Each hind leg of a walking toy hangs outside the body, while the link that swings it runs inside. One part has to carry the leg, pass through the wall and take the link's push. All distances are along the hip's axis, from the body's middle plane.

- Link: 10.4 to 12.4 mm; its eye has a 3.2 mm bore and lies 11 mm from the axis.
- Inner bearing: 5.65 mm bore, 12.8 to 15 mm.
- Body wall, which serves as the outer bearing: 8.15 mm bore, 19.6 to 21.6 mm. Both bearings are split at the axis, and the part is lowered in from above.
- Leg: starts at 21.8 mm. Its square socket is 5.65 mm wide at 28.1 mm and widens by 1 degree a side toward the body. A 2 mm screw, 8 mm long, comes in from outside; its head bears at 29.6 mm.
- Load: 0.45 N m from a child's hand; normally a swing of 8 degrees each way. In mid-swing the arm leans 30 degrees forward from upright, and the link pushes about level, so the eye takes up to 52 N.
- Needed: 200,000 a year, two for each toy, left and right alike.

The link lies inside the inner bearing and the leg outside the wall, so the arm goes between the two bearings, from 17 to 19.3 mm. The journals then straddle it: 5.5 mm inside and 8 mm in the wall, where the leg's weight and knocks arrive.

To reach the link, a pin stands out sideways from the arm's end. Its load acts 5.6 mm from the root, so it is 4 mm thick there and steps down to 3 mm only near the eye. At 52 N the root sees 41 MPa. Of this load the arm, 6 mm wide, takes 41 N crosswise, which twists it to about 34 MPa of shear, and 32 N lengthwise, which bends it flatwise to about 41 MPa: together some 72 MPa. So I take PA6 with 30% glass, which stands about 100 MPa even when moist.

Outside, a square tapers by 1 degree a side from 5.8 mm, to match the leg's socket. It leaves about 0.03 mm a side, so the leg has little play, and the screw clamps the leg against the wide journal. Its pilot hole is 8 mm deep.

The piece is moulded with the parting on the arm, and fits the other side when turned round.

Solid up to the pilot hole, the journals, 5.5 and 8 mm thick beside an arm of 2.3 mm, might sink out of round. So a 2 mm hole runs from the inner end to the pilot hole, widening by 1 degree a side toward its mouth. It leaves the journals walls of 1.6 to 3.2 mm.

The part in CadQuery (millimetres):

```python
"""Hip lever. Two journals, one each side of its arm, and the square for a hind leg. Its axis is x, and its arm is drawn pointing up; in the toy it leans 30 degrees forward."""

import math
import cadquery as cq

DRAFT, PIN_DRAFT = 1.0, 0.7
LONG = 8
PILOT = 1.6
CLEAR = 2.3
HIP_SEAT = (12.8, 15)
HIP_LEVER = 11
PIN_D = 3
LINK_X = (10.4, 12.4)
HIP_D, HIP_STUB_D, HIP_SQUARE, HIP_ARM, HIP_HUB, HIP_END = 8, 5.5, 5.6, (17, 19.3), 21.8, 28


def side_plane(x):
    """The plane across the body at x, in which a sketch has y and z as its coordinates."""
    return cq.Workplane("YZ", origin=(x, 0, 0))


def drafted(point, way, d, length):
    """A boss or hole: d across at the point, and wider by the draft along way."""
    wide = d / 2 + length * math.tan(math.radians(DRAFT))
    return cq.Solid.makeCone(d / 2, wide, length, cq.Vector(*point), cq.Vector(*way))


def pilot(x, depth):
    """Cored hole for a tapping screw, with a lead-in, from x back along the axis."""
    mouth, taper = PILOT + 0.08, 2 * math.tan(math.radians(PIN_DRAFT))
    return (
        cq.Workplane("XY")
        .polyline([
            (x, 0),
            (x, CLEAR / 2),
            (x - (CLEAR - mouth) / 2, mouth / 2),
            (x - depth, (mouth - depth * taper) / 2),
            (x - depth, 0),
        ])
        .close()
        .revolve(360, (0, 0, 0), (1, 0, 0))
    )


stub = HIP_SEAT[0] - 0.1
arm = HIP_ARM[1] - HIP_ARM[0]
square = (
    cq.Sketch()
    .rect(HIP_SQUARE + 0.2, HIP_SQUARE + 0.2)
    .vertices()
    .fillet(0.8)
)

lever = (
    side_plane(HIP_ARM[0]).circle(HIP_D / 2 + 1).extrude(arm)
    .union(
        side_plane(HIP_ARM[0])
        .moveTo(0, HIP_LEVER / 2)
        .slot2D(HIP_LEVER + 6, 6, 90)
        .extrude(arm)
    )
    .union(side_plane(stub).circle(HIP_STUB_D / 2).extrude(HIP_ARM[0] - stub))
    .union(side_plane(HIP_ARM[1]).circle(HIP_D / 2).extrude(HIP_HUB - HIP_ARM[1]))
    .union(side_plane(HIP_HUB).placeSketch(square).extrude(HIP_END - HIP_HUB, taper=1))
    .faces(">X").edges().chamfer(0.4)
)

lever = (
    lever
    .union(drafted((LINK_X[1] + 0.2, 0, HIP_LEVER), (1, 0, 0), 4, HIP_ARM[0] - LINK_X[1] - 0.2))
    .union(side_plane(LINK_X[0] - 0.1).moveTo(0, HIP_LEVER).circle(PIN_D / 2).extrude(3))
    .faces("<X").edges().chamfer(0.3)
)

lever = (
    lever
    .cut(pilot(HIP_END, LONG))
    # cores the journals, from the pilot hole to the inner end
    .cut(drafted((HIP_END - LONG + 0.1, 0, 0), (-1, 0, 0), 2, LONG))
)

result = lever
```
